The piston turns a screw's rotation into a straight push. 2,000 a year, greased, enclosed.

From its rear face, forward:
- The rear 11 mm enters a 20 mm recess; beyond, the tube has flats 22 mm apart in a 24 mm bore.
- A DIN 472 16 x 1 circlip and a ring 15.9 mm across, 1.5 thick, close the rear, the ring's front at 4 mm.
- A hexagonal nut, 12.7 mm across flats, fills 12.5 to 28.5 mm. It must slide but not turn. A rubber sleeve, 15 mm across, fills 8.5 mm at each end of it.
- An M18 x 1 plug with 8 mm inside seats at 45 mm.
- Two guide plates, 11.8 x 9 mm, centre at 23.5 mm, seats 9 mm from the axis, facing the tube's flats. Each has two 2.58 mm press pegs, 2 long, 6 apart lengthwise.
- Two arc magnets, 18 inside, 22 outside, 4 wide, sit ahead of the plates.

Loads: 400 N, 0.3 N m.

Nearly every feature is round, so the piston is turned from both ends in 6061-T6; then the hexagon is broached and the plates' pockets are milled.

The hexagon is 13 across, 0.15 a side over the nut. Its corners measure 15.0, inside the 15.4 chambers at either end, so the broach passes straight through. A 13.5 pilot bore leaves it little to cut. The chambers back the rubber sleeves, which can't buckle.

The body is 21 in diameter and the tail 19.4 over 14 mm, which clears the recess by 0.3 a side. The pockets are 12 long and 18 across. The wall behind the peg holes is 2.25, so the 2 mm pegs stay out of the nut's way.

The magnets' groove, 17.8 in diameter and 4.2 wide, leaves the thinnest ring, 1.2 mm: 400 N over 63 mm² is about 6 MPa. The rear bore is stepped to 16 for the closing ring, with a 16.8 groove for the circlip.

CAD program (CadQuery, mm):

```python
"""Piston."""

import math

import cadquery as cq

EDGE = 0.3  # broken edge
LEAD_IN = 0.5  # chamfer where one piece enters another
SHORT_RELIEF_W = 1.5
FLANGE_D = 38
NUT_L = 16
NUT_DAMPER_FITTED = 8.5
PISTON_D, TAIL_D, TAIL_L = 21, 19.4, 14  # the tail enters the housing's recess
CHAMBER_D = 15.4  # centres a nut damper, and backs it under load
CLIP_BORE, CLIP_GROOVE_D, CLIP_GROOVE_W, CLIP_LAND = 16, 16.8, 1.1, 1.5  # for DIN 472 16 x 1
CLIP_T = 1
REAR_RING_T = 1.5
REAR_RING_PLAY = 0.2
KEY_AF, KEY_PILOT_D = 13, 13.5  # broached hexagon that keys the nut
PISTON_THREAD, PISTON_RELIEF_D = 18, 18.3
MAGNET_Z = 30.5
MAGNET_W = 4
MAGNET_BORE = 18
MAGNET_PLAY = 0.1
POCKET_Z = 17.5
POCKET_L = 12
POCKET_AF = 18
PEG_HOLE_D = 2.5
PEG_PITCH = 6
CONNECTOR_L = 11.5
CONNECTOR_HEAD_T = 3.5
REAR_RING_FACE = CLIP_LAND + CLIP_T + REAR_RING_T
KEY_Z = REAR_RING_FACE + NUT_DAMPER_FITTED
KEY_LEAD_L = (CHAMBER_D - KEY_PILOT_D) / 2
CONNECTOR_Z = KEY_Z + NUT_L + NUT_DAMPER_FITTED
PISTON_FLOOR = CONNECTOR_Z - LEAD_IN
PISTON_L = CONNECTOR_Z + CONNECTOR_L - CONNECTOR_HEAD_T
MAGNET_SEAT_D, MAGNET_SEAT_W = MAGNET_BORE - 2 * MAGNET_PLAY, MAGNET_W + 2 * MAGNET_PLAY

key_end = KEY_Z + NUT_L

# half section as (diameter, z): up the outside, then down the bore
section = [
    (TAIL_D - 2 * EDGE, 0),
    (TAIL_D, EDGE),
    (TAIL_D, TAIL_L),
    (PISTON_D - 2 * EDGE, TAIL_L),
    (PISTON_D, TAIL_L + EDGE),
    (PISTON_D, MAGNET_Z),
    (MAGNET_SEAT_D, MAGNET_Z),
    (MAGNET_SEAT_D, MAGNET_Z + MAGNET_SEAT_W),
    (PISTON_D, MAGNET_Z + MAGNET_SEAT_W),
    (PISTON_D, PISTON_L - EDGE),
    (PISTON_D - 2 * EDGE, PISTON_L),
    (PISTON_THREAD + 2 * EDGE, PISTON_L),
    (PISTON_THREAD, PISTON_L - EDGE),
    (PISTON_THREAD, PISTON_FLOOR + SHORT_RELIEF_W),
    (PISTON_RELIEF_D, PISTON_FLOOR + SHORT_RELIEF_W),
    (PISTON_RELIEF_D, PISTON_FLOOR),
    (CHAMBER_D, PISTON_FLOOR),
    (CHAMBER_D, key_end),
    (KEY_PILOT_D, key_end - KEY_LEAD_L),
    (KEY_PILOT_D, KEY_Z + KEY_LEAD_L),
    (CHAMBER_D, KEY_Z),
    (CHAMBER_D, REAR_RING_FACE + REAR_RING_PLAY),
    (CLIP_BORE, REAR_RING_FACE + REAR_RING_PLAY),
    (CLIP_BORE, CLIP_LAND + CLIP_GROOVE_W),
    (CLIP_GROOVE_D, CLIP_LAND + CLIP_GROOVE_W),
    (CLIP_GROOVE_D, CLIP_LAND),
    (CLIP_BORE, CLIP_LAND),
    (CLIP_BORE, EDGE),
    (CLIP_BORE + 2 * EDGE, 0),
]
piston = (
    cq.Workplane("XZ")
    .polyline([(d / 2, z) for d, z in section])
    .close()
    .revolve(360, (0, 0), (0, 1))
)

key = (
    cq.Workplane("XY", origin=(0, 0, KEY_Z))
    .polygon(6, KEY_AF / math.cos(math.pi / 6))
    .extrude(NUT_L)
)

# pockets for the guide plates
pocket_y = (POCKET_AF + FLANGE_D) / 2
pockets = (
    cq.Workplane("XY", origin=(0, 0, POCKET_Z))
    .pushPoints([(0, pocket_y), (0, -pocket_y)])
    .rect(FLANGE_D, FLANGE_D)
    .extrude(POCKET_L)
)

peg_holes = (
    cq.Workplane("XZ", origin=(0, 0, POCKET_Z + POCKET_L / 2))
    .rarray(1, PEG_PITCH, 1, 2)
    .circle(PEG_HOLE_D / 2)  # H7
    .extrude(PISTON_D / 2, both=True)
)

result = piston.cut(key).cut(pockets).cut(peg_holes)
```
